A belt runs round two pulleys at the side of a robot's moving arm. I need a cover over the outer belt run and the outer half of the pulleys, from the front and from the outside.

The arm has a 12 mm plate at each end; their outer faces are 934 mm apart. Take as datum the plates' common front outer corner, where their front and outer planes meet; the plates themselves are rounded there to 3 mm. Each plate has two M4 threads in its outer edge, at mid-thickness, 10.5 and 42.5 mm behind the front. That edge is 52 mm deep.

A fixed holder reaches in from behind and grips the belt while the arm slides past it. It comes within 2 mm of the front plane and 18 mm of the outer plane, so the back must stay open. The pulleys' centres lie 57 mm inside the outer plane.

The arm accelerates hard: keep it light. 200 a year.

Only two sides may be closed, so the cover is an angle with a single bend. It lies on the end plates' front and outer edges. That puts its inside exactly on the two planes and keeps the 2 mm to the fixed holder.

The front leg is 60 mm wide and reaches in to about the pulleys' centres. The outer leg is 56 mm. Both run the full 934 mm, flush with the plates' outer faces, so the ends need no flanges of their own.

DC01 sheet of 1.5 mm is stiff enough with the bend as its spine and adds little mass. It is held by four M4 button screws in 4.5 mm holes, two at each end and all from outside, so it comes off sideways without disturbing the belt.

Its blank is brushed on both faces before bending, since a piece this long does not fit a deburring drum.

CAD program (build123d, mm):

```python
"""Arm cover. x points outward, y to the back and z along the arm; the datum corner lies at x = 118.5, y = -146.5, and the end plates' outer faces at z = -307 and z = 627."""

from itertools import product as every
from build123d import *

UP = Rot(0, 0, 0)
RIGHT = Rot(0, 90, 0)


def seats(way, xs, ys, zs):
    """A pattern of hole mouths or screw seats, each with its z axis pointing out of the face."""
    return [Pos(*spot) * way for spot in every(*(v if isinstance(v, tuple) else (v,) for v in (xs, ys, zs)))]


def on(places, pattern):
    return [place * seat for place in (places if isinstance(places, list) else [places]) for seat in pattern]


CLEAR = {3: 3.4, 4: 4.5, 5: 5.5, 6: 6.6, 8: 9, 16: 17.5}
SKIN = 1.5
MIDDLE_L = 910
MIDDLE_Z = -295
STAGE_PLATE_T = 12
SLEEVE_X, SLEEVE_Y = (60, 120), (-148, -92)
SLEEVE_Z = (MIDDLE_Z - STAGE_PLATE_T, MIDDLE_Z + MIDDLE_L + STAGE_PLATE_T)
SLEEVE_SCREWS = seats(RIGHT, SLEEVE_X[1], (-136, -104), STAGE_PLATE_T / 2)
STAGE_PLATES = seats(UP, 0, 0, (SLEEVE_Z[0], MIDDLE_Z + MIDDLE_L))
CUT = Mode.SUBTRACT
HANGING = (Align.CENTER, Align.CENTER, Align.MAX)


def outline(corners):
    """A polygon; a third number rounds that corner."""
    with BuildSketch() as sketch:
        Polygon(*[corner[:2] for corner in corners], align=None)
        for u, v, radius in (corner for corner in corners if len(corner) == 3):
            fillet(sketch.vertices().sort_by_distance((u, v, 0))[0], radius)
    return sketch.sketch


def folded(points, thickness, radii=None):
    """The section of a bent sheet that lies to the left of the points; inside radii are one thickness unless given."""
    points = [Vector(point) for point in points]
    ways = [(b - a).normalized() for a, b in zip(points, points[1:])]
    near, far = [], []
    for point, a, b, radius in zip(points, ways[:1] + ways, ways + ways[-1:], [0, *(radii or [thickness] * (len(points) - 2)), 0]):
        other = point + Vector(-a.Y - b.Y, a.X + b.X) * (thickness / (1 + a.dot(b)))
        left = a.cross(b).Z > 0
        near.append((point.X, point.Y, radius + thickness * left)[: 3 if radius else 2])
        far.append((other.X, other.Y, radius + thickness * (not left))[: 3 if radius else 2])
    return outline(near + far[::-1])


def prism(sketch, axis, span, mode=Mode.ADD):
    """Extrudes a sketch in (y, z), (x, z) or (x, y) over a span of the axis X, Y or Z."""
    plane, way = {"X": (Plane.YZ, Vector(1, 0, 0)), "Y": (Plane.XZ, Vector(0, 1, 0)), "Z": (Plane.XY, Vector(0, 0, 1))}[axis]
    extrude(Pos(way * span[0]) * (plane * sketch), amount=span[1] - span[0], dir=way, mode=mode)


def drill(pattern, diameter, depth):
    with Locations(*pattern):
        Cylinder(diameter / 2, depth, align=HANGING, mode=CUT)


with BuildPart() as cover:
    prism(folded([(SLEEVE_X[0], SLEEVE_Y[0]), (SLEEVE_X[1], SLEEVE_Y[0]), (SLEEVE_X[1], SLEEVE_Y[1])], SKIN), "Z", SLEEVE_Z)
    drill(on(STAGE_PLATES, SLEEVE_SCREWS), CLEAR[4], SKIN)

result = cover.part
```
